The door of a vacuum chamber lies flush in a machine's front and frames a glass pane.

Datum: middle of the window on the door's front; x right, y inward, z up.

- Opening in the front: x = -84 to 104, z = ±57.5.
- A seal plate lies on the back at y = 12. M3 screws (x, z): (±65, ±25), (0, ±52), (±42, ±52).
- Pane: 120 x 97 x 8 mm, R11.5, its back at y = 11.6, a 0.8 mm soft frame before it. The 106 x 84 mm chamber mouth must be fully visible.
- Hinge bushes, shanks 10 x 7 mm R3 and 5.5 mm long, enter at z = ±56, centred on x = 95, y = 6.7.
- Latch spindle 6 mm at x = -75, z = 3. Its washers, 12 mm across and 2.4 mm thick, lie within the back.
- Door stop on the back: M3 at (80, ±9).
- Vacuum loads pane and seal plate, not the door.
- 60 a year.

Pane, bushes and latch all need exact pockets, so I mill the door from 12 mm 6061 and powder coat it. The back with its pockets and threads, the bush seats and the spindle's bore are masked: a coat of 0.06 to 0.1 mm would close that bore by 0.12 to 0.2 mm, and the spindle would not go in. The door is 185 x 112 mm, which leaves a gap of 1.5 mm all round, and its front edges are chamfered 1 mm.

The pane's pocket opens to the back and has 0.3 mm of play round the glass. Pane, soft frame and the 0.4 mm behind them take 9.2 of the 12 mm, so the front lip is 2.8 mm thick. It overlaps the glass by 5 mm. The window of 110 x 87 mm shows the whole mouth.

Above and below the pocket 7.2 mm of metal remains for six of the seal plate's ten screws. The threads are blind, 8.5 mm deep with their core, and don't show at the front.

The bush seats are 6 mm deep, so the 5.5 mm shanks go fully home. A recess of 12.5 x 2.6 mm takes the latch's washers and leaves the spindle a bearing 9.4 mm long.

The model, in CadQuery:

```python
"""Door."""

import cadquery as cq

SIDES = (-1, 1)
PITCH = {3: 0.5}
CORE = {3: 2.5}
CUSHION_T = 0.8  # glass floats on its O-ring, under a PTFE frame, further from the metal than its thickness varies
DOOR_LEFT, DOOR_RIGHT, DOOR_H, DOOR_T, DOOR_EDGE = -82.5, 102.5, 112, 12, 1
WINDOW, WINDOW_R = (110, 87), 5
DOOR_PANE, DOOR_PANE_T, DOOR_PANE_GAP, PANE_PLAY = (120, 97, 11.5), 8, 0.4, 0.3  # the ring is squeezed 16 to 33% by glass of 7.7 to 8.3
DOOR_LIP = DOOR_T - DOOR_PANE_GAP - DOOR_PANE_T - CUSHION_T
SEAL_PLATE_SCREWS = [(a * 65, b * 25) for a in SIDES for b in SIDES] + [(x, s * 52) for x in (-42, 0, 42) for s in SIDES]
DOOR_FLOAT = 0.4  # play of hinge and latch: the knob squeezes the door's ring by 0.4, and vacuum draws the door on to the metal
HINGE_X = 95
HINGE_Y = 6.5
BUSH = (10, 7, 3)
BUSH_SEAT = 6
BUSHES = [((HINGE_X, HINGE_Y + DOOR_FLOAT / 2, s * DOOR_H / 2), s) for s in SIDES]
DOOR_STOP_SCREWS = [(80, s * 9) for s in SIDES]
LATCH_X, LATCH_Z = -75, 3
SPINDLE_D = 6
WAVE_SEAT = (12.5, 2.6)


def drill(points, d, depth):
    """Holes from the back of the door towards its front."""
    return cq.Workplane("XZ", origin=(0, DOOR_T, 0)).pushPoints(points).circle(d / 2).extrude(depth)


def slab(plane, origin, size, thickness):
    """A rounded rectangle (width, height, radius), raised along the normal of plane."""
    width, height, radius = size
    return (
        cq.Workplane(plane, origin=origin)
        .rect(width, height)
        .extrude(thickness)
        .edges("|Z" if plane == "XY" else "|Y")
        .fillet(radius)
    )


def grown(size, by):
    return size[0] + 2 * by, size[1] + 2 * by, size[2] + by


screws = SEAL_PLATE_SCREWS + DOOR_STOP_SCREWS

door = (
    cq.Workplane("XY")
    .box(DOOR_RIGHT - DOOR_LEFT, DOOR_T, DOOR_H)
    .translate(((DOOR_LEFT + DOOR_RIGHT) / 2, DOOR_T / 2, 0))
    .faces("<Y")
    .edges()
    .chamfer(DOOR_EDGE)
    .cut(slab("XZ", (0, DOOR_T, 0), (*WINDOW, WINDOW_R), DOOR_T))
    .cut(slab("XZ", (0, DOOR_T, 0), grown(DOOR_PANE, PANE_PLAY), DOOR_T - DOOR_LIP))
    # Blind threads; the core hole runs three pitches deeper.
    .cut(drill(screws, 3, 7))
    .cut(drill(screws, CORE[3], 7 + 3 * PITCH[3]))
    .cut(drill([(LATCH_X, LATCH_Z)], SPINDLE_D, DOOR_T))
    .cut(drill([(LATCH_X, LATCH_Z)], *WAVE_SEAT))
)
for place, s in BUSHES:
    door = door.cut(slab("XY", place, BUSH, -s * BUSH_SEAT))

result = door
```
